- Spreads the light of a few small lamps into three even bars that a film crew sees on a robot's wrist.
- Datum: the inside of the cover's front wall, at the middle of the light.
- The wall is 3 mm thick and has three windows of 21 × 7 mm with 2 mm corners. Their middles lie 18 mm from the datum, 120° apart, with the long side across the radius.
- Behind the wall is a round room, 94 mm across.
- The lamp board, 88 mm across, is glued to the back of this part, with its face 3 mm behind the wall. Lamps and solder behind each window need 1.8 mm of height.
- The windows must be closed against spray, and flush outside.
- No load but the weight of the board and a 9 g cell.
- A hundred are needed each year.

One piece closes all three windows, so there is one glue joint to make and the bars can't shift against each other. It is printed in translucent resin with the bars upward, which needs no mould.

A disc 52 mm across and 3 mm thick is glued behind the wall. It covers the outermost window corners, about 24 mm from the middle, with 2 mm to spare. The bars measure 20.6 × 6.6 mm, 0.2 mm smaller than the windows on each side, and stand 3 mm proud to end flush with the outside.

Behind each bar a 17 × 7 mm pocket, 1.8 mm deep, makes room for the lamps. It leaves 4.2 mm of resin in front of them to spread the light. The rest of the back is flat for gluing on the board.

The model, in FreeCAD:

```python
"""Diffuser. z = 0 is the cover's open back, 14 mm behind the datum; the bars point to +z."""

import FreeCAD as App
import Part
from FreeCAD import Vector

SWIVEL_FACE = 102
COVER_FACE = 119
BAR_R, BAR_L, BAR_W = 18, 21, 7  # the three lit bars
Z = Vector(0, 0, 1)


def bars(length, width, radius, z, height):
    """Three upright blocks with rounded corners, set around the axis."""
    block = Part.makeBox(width, length, height, Vector(BAR_R - width / 2, -length / 2, z))
    block = block.makeFillet(radius, [e for e in block.Edges if e.BoundBox.ZLength > height / 2])
    return [block.rotated(Vector(0, 0, 0), Z, 120 * k) for k in range(3)]


COVER_H = COVER_FACE - SWIVEL_FACE
COVER_ROOM = 14
DIFFUSER_T = 3

part = Part.makeCylinder(26, DIFFUSER_T, Vector(0, 0, COVER_ROOM - DIFFUSER_T))
part = part.multiFuse(bars(BAR_L - 0.4, BAR_W - 0.4, 1.9, COVER_ROOM, COVER_H - COVER_ROOM))
part = part.cut(bars(BAR_L - 4, BAR_W, 1, COVER_ROOM - DIFFUSER_T, 1.8))  # room for the lamps

result = part.removeSplitter()
Part.show(result)
```
